- Guides and grips the lead where it leaves a servo's case, and holds the circuit board up against its stops.
- Datum: lead axis; x = 0 at the case's outer end face, positive outwards; z up.
- Lead: three 1.1 mm cores side by side, flat.
- Opening: 4.6 mm wide through a 0.8 mm wall; floor at z −1.0 mm, closed from above at z 3.1 mm.
- Pocket behind the wall: 6.6 mm wide, x −0.8 to −3.5 mm, corners R1.1 mm, same floor; its roof is open inwards of x −1.2 mm.
- Board: end at x −1.9 mm, underside at z 0.6 mm; lead cores soldered at x −3.6 mm.
- Nothing may stand proud of the case.
- Pulls on the lead, vibration, traces of gear grease.
- 10,000 needed yearly.

The part must squeeze, grip and spring back near grease, which suits NBR, compression-moulded with a blade that forms the lead's slot.

It is 4.5 mm high in a 4.1 mm space, so closing the case squeezes it by 0.2 mm from each side onto the lead. The slot is 3.4 × 1.1 mm for the three flat cores. A 4.6 mm waist fills the opening and ends 0.1 mm inside the outer face. Behind the wall a flange 6.6 mm wide and 1 mm thick stops the grommet from being pulled out.

Two toes reach inwards under the board's end, one on each side of the cores. In their free state they are 1.9 mm high, in a space of 1.6 mm, and this presses the board up without another part.

The model, in build123d:

```python
"""Grommet. Along x from the case's outer face, about the lead; the waist lies in the cover's notch."""

from build123d import *

LENGTH = 23
COVER_H = 4.6
EDGE = 0.1
TONGUE_H = 1.7
COVER_WALL = 0.8
COVER_FLOOR = 0.5
BOARD_T = 0.8
Z_BOARD = COVER_H - TONGUE_H - BOARD_T
CORE_D, Z_LEAD = 1.1, 1.5  # the lead comes in under the board
GROMMET_W, GROMMET_SQUEEZE = 4.6, 0.2  # flush outside; cover and middle case each squeeze it onto the lead
FLANGE_W, FLANGE_T, POCKET_L, POCKET_R = 6.6, 1, 2.7, 1.1  # its flange lies in a pocket behind the wall
TOE_L, TOE_W, TOE_SQUEEZE = 0.9, 1.2, 0.1  # its two toes press the board against the tongues


def level(z):
    return Plane.XY.offset(z)


def grommet_pocket():
    with BuildSketch() as pocket:
        with Locations((LENGTH / 2 - COVER_WALL - POCKET_L / 2, 0)):
            RectangleRounded(POCKET_L, FLANGE_W, POCKET_R)
    return pocket.sketch


def lead_slot():
    with BuildSketch(Plane.YZ) as slot:
        SlotOverall(3 * CORE_D + 0.1, CORE_D)
    return slot.sketch


bottom, back = COVER_FLOOR - GROMMET_SQUEEZE - Z_LEAD, -COVER_WALL - FLANGE_T
with BuildPart() as grommet:
    with BuildSketch(level(bottom)):
        with Locations((-LENGTH / 2, 0)):
            add(grommet_pocket())
        split(bisect_by=Plane.YZ.offset(back))
        with Locations((back, 0)):
            Rectangle(-back - EDGE, GROMMET_W, align=(Align.MIN, Align.CENTER))
    extrude(amount=COVER_H - COVER_FLOOR + 2 * GROMMET_SQUEEZE)
    with BuildSketch(level(bottom)):
        with Locations((back - TOE_L / 2, 0)), GridLocations(0, FLANGE_W - TOE_W - 2 * EDGE, 1, 2):
            Rectangle(TOE_L, TOE_W)
    extrude(amount=Z_BOARD + TOE_SQUEEZE - Z_LEAD - bottom)
    extrude(lead_slot(), back, mode=Mode.SUBTRACT)

result = grommet.part
```
